This part carries an optical encoder at the back of a motor, at about 90 °C. Heights are from the housing's face, on the shaft's axis.

It centres in a 22 mm bore and is held by three M2.5 screws at 19.5 mm radius, at 30, 150 and 270 degrees. They also clamp a round board, 46 mm across and 1.6 thick, at height 10.8. The board has 1.5 mm locating holes at 20.8 radius, at 195 and 345 degrees.

A lamp stands at 11 mm radius, at 0 degrees: flange 5.4 x 0.4 mm with a 1 mm tab at 45 degrees, 5.1 high in all, with two leads 2.54 apart that drop 0.9 below it and turn outward. A 26 mm glass disc spins above it from 8.25; its hub is 14 across, tapering to 11.8 at height 1. A hex key at 5.1 and a gap film at 9.3 must reach in from 90 degrees. Stay within 47 mm across. 30,000 a year.

The optical parts must keep their places when hot, so I mould the base in PPS with 40% glass, which is stiff and creeps little at 90 °C.

A spigot of 21.96 mm centres it in the housing. Two 1.46 mm pegs on top centre the board, so lamp and receiver refer to one piece. The cup is 46 mm across with a wall of 1.5 mm at the foot and a 1.2 mm floor; three bosses carry the screws straight through to the housing.

Two jaws hold the lamp's flange at height 2.6. That leaves 1.4 mm under it for the leads, which pass out between the jaws, and 0.55 mm between lens and disc. A notch takes the tab and stops the lamp from turning one way; the other way its leads stop against the jaws, after about 5 degrees.

A window 16 mm wide, open above height 3.5, admits both key and film. The 13 mm bore catches the hub's taper and centres it while the encoder is off the motor.

The part in FreeCAD (millimetres):

```python
"""Encoder base."""

import math
import FreeCAD as App
import Part
from FreeCAD import Vector

MOULD_DRAFT = 0.75
MOULD_R = 0.4
ENCODER_SEAT = 22
ENCODER_AT = 131.5
ENCODER_SCREW_R = 19.5
ENCODER_SCREW_ANGLE = 30
BASE = (13, 46, 1.5, 1.2)  # bore, outside, wall, floor
BASE_WINDOW = (16, 4.5, 3.5)  # for the hex key and the gap film: width, middle, sill
BOARD_PEG = (1.5, 20.8, (195, 345))  # hole, radius, angles
TRACK_R = 11
LAMP = (4.7, 4, 1.1)  # TO-46: diameter, can, lens
LAMP_FLANGE = (5.4, 0.4, 1)  # diameter, thickness, tab
LAMP_SEAT = 2.6  # above the base's underside
LAMP_LEAD = (0.45, 1.27, 15.5)  # wire, half pitch, radius at which it rises
BOARD = 1.6
ENCODER_BOARD_AT = 142.3
Z = Vector(0, 0, 1)


def tan(angle):
    return math.tan(math.radians(angle))


def polar(radius, angle):
    return radius * math.cos(math.radians(angle)), radius * math.sin(math.radians(angle))


def around(radius, count, first):
    return [polar(radius, first + 360 / count * k) for k in range(count)]


ENCODER_SCREWS = around(ENCODER_SCREW_R, 3, ENCODER_SCREW_ANGLE)


def half_section(points):
    """A face to revolve, through corners (radius, z)."""
    corners = [Vector(r, 0, z) for r, z in points]
    return Part.Face(Part.makePolygon(corners + corners[:1]))


def rectangle(width, depth, x, y, z):
    """A closed wire centred on (x, y, z)."""
    u, v = width / 2, depth / 2
    return Part.makePolygon([Vector(x + a, y + b, z) for a, b in [(-u, -v), (u, -v), (u, v), (-u, v), (-u, -v)]])


BASE_HIGH = ENCODER_BOARD_AT - ENCODER_AT
BASE_SPIGOT = 1.5
BOARD_PEGS = [polar(BOARD_PEG[1], angle) for angle in BOARD_PEG[2]]
LAMP_TAB_ANGLE = 45

(bore, outside, wall, floor), (window, middle, sill), (flange, flange_thick, tab) = BASE, BASE_WINDOW, LAMP_FLANGE
lean = BASE_HIGH * tan(MOULD_DRAFT)


def boss(radius, angle, half):
    """A drafted boss, round towards the axis, that runs out into the wall."""
    nose = Part.makeCone(half, half - lean, BASE_HIGH, Vector(radius, 0, 0), Z, 180)
    nose = nose.rotated(Vector(radius, 0, 0), Z, 90)
    section = Part.makePolygon([
        Vector(radius, -half, 0),
        Vector(radius, half, 0),
        Vector(radius, half - lean, BASE_HIGH),
        Vector(radius, lean - half, BASE_HIGH),
        Vector(radius, -half, 0),
    ])
    web = Part.Face(section).extrude(Vector(outside / 2 - wall / 2 - radius, 0, 0))
    return nose.fuse(web).removeSplitter().rotated(Vector(0, 0, 0), Z, angle)


base = half_section([
    (bore / 2, 0),
    (outside / 2, 0),
    (outside / 2 - lean, BASE_HIGH),
    (outside / 2 - wall + lean, BASE_HIGH),
    (outside / 2 - wall, floor),
    (bore / 2, floor),
]).revolve(Vector(0, 0, 0), Z, 360)
corner = [e for e in base.Edges if isinstance(e.Curve, Part.Circle) and abs(e.Curve.Radius - (outside / 2 - wall)) < 1e-5]
base = base.makeFillet(MOULD_R, corner)

opening = Part.makeLoft([
    rectangle(window, outside / 3, middle, outside / 2, sill),
    rectangle(window + 2 * lean, outside / 3 + 2 * lean, middle, outside / 2, sill + BASE_HIGH),
], True, True)
base = base.cut(opening)

spigot = half_section([
    (ENCODER_SEAT / 2 - 1.25, 0),
    (ENCODER_SEAT / 2 - 1.25, -BASE_SPIGOT),
    (ENCODER_SEAT / 2 - 0.32, -BASE_SPIGOT),
    (ENCODER_SEAT / 2 - 0.02, 0.3 - BASE_SPIGOT),
    (ENCODER_SEAT / 2 - 0.02, 0),
]).revolve(Vector(0, 0, 0), Z, 360)
base = base.fuse(spigot).removeSplitter()

bosses = [boss(ENCODER_SCREW_R, ENCODER_SCREW_ANGLE + 120 * k, 5.8 / 2) for k in range(3)]
bosses += [boss(BOARD_PEG[1], angle, (BOARD_PEG[0] + 0.9) / 2) for angle in BOARD_PEG[2]]
base = base.multiFuse(bosses).removeSplitter()
base = base.cut([Part.makeCone(1.35, 1.35 + lean, BASE_HIGH, Vector(x, y, 0)) for x, y in ENCODER_SCREWS])

# Two pegs put the board, and with it the receiver, in place from the spigot's axis
pegs = []
for x, y in BOARD_PEGS:
    peg = Part.makeCylinder(BOARD_PEG[0] / 2 - 0.02, BOARD, Vector(x, y, BASE_HIGH))
    rim = [e for e in peg.Edges if abs(e.CenterOfMass.z - BASE_HIGH - BOARD) < 1e-5]
    pegs.append(peg.makeChamfer(0.3, rim))
base = base.multiFuse(pegs).removeSplitter()

# Two jaws carry the lamp's flange; its leads pass between them, and a notch takes its tab
jaws_high = LAMP_SEAT - floor + 3 * flange_thick
gap = 2 * LAMP_LEAD[1] + 1
jaws = Part.makeCylinder(flange / 2 + 1.05, jaws_high, Vector(TRACK_R, 0, floor))
jaws = jaws.cut(Part.makeBox(2 * flange, gap, jaws_high + 2, Vector(TRACK_R - flange, -gap / 2, floor - 1)))
base = base.fuse(jaws).removeSplitter()
seat = Part.makeCylinder(flange / 2 + 0.05, LAMP[1], Vector(TRACK_R, 0, LAMP_SEAT))
notch = Part.makeBox(flange, tab + 1, LAMP[1], Vector(TRACK_R, -0.4 - (tab + 1) / 2, LAMP_SEAT))
notch = notch.rotated(Vector(TRACK_R, 0, 0), Z, LAMP_TAB_ANGLE)
base = base.cut(seat).cut(notch).removeSplitter()

result = base
Part.show(result)
```
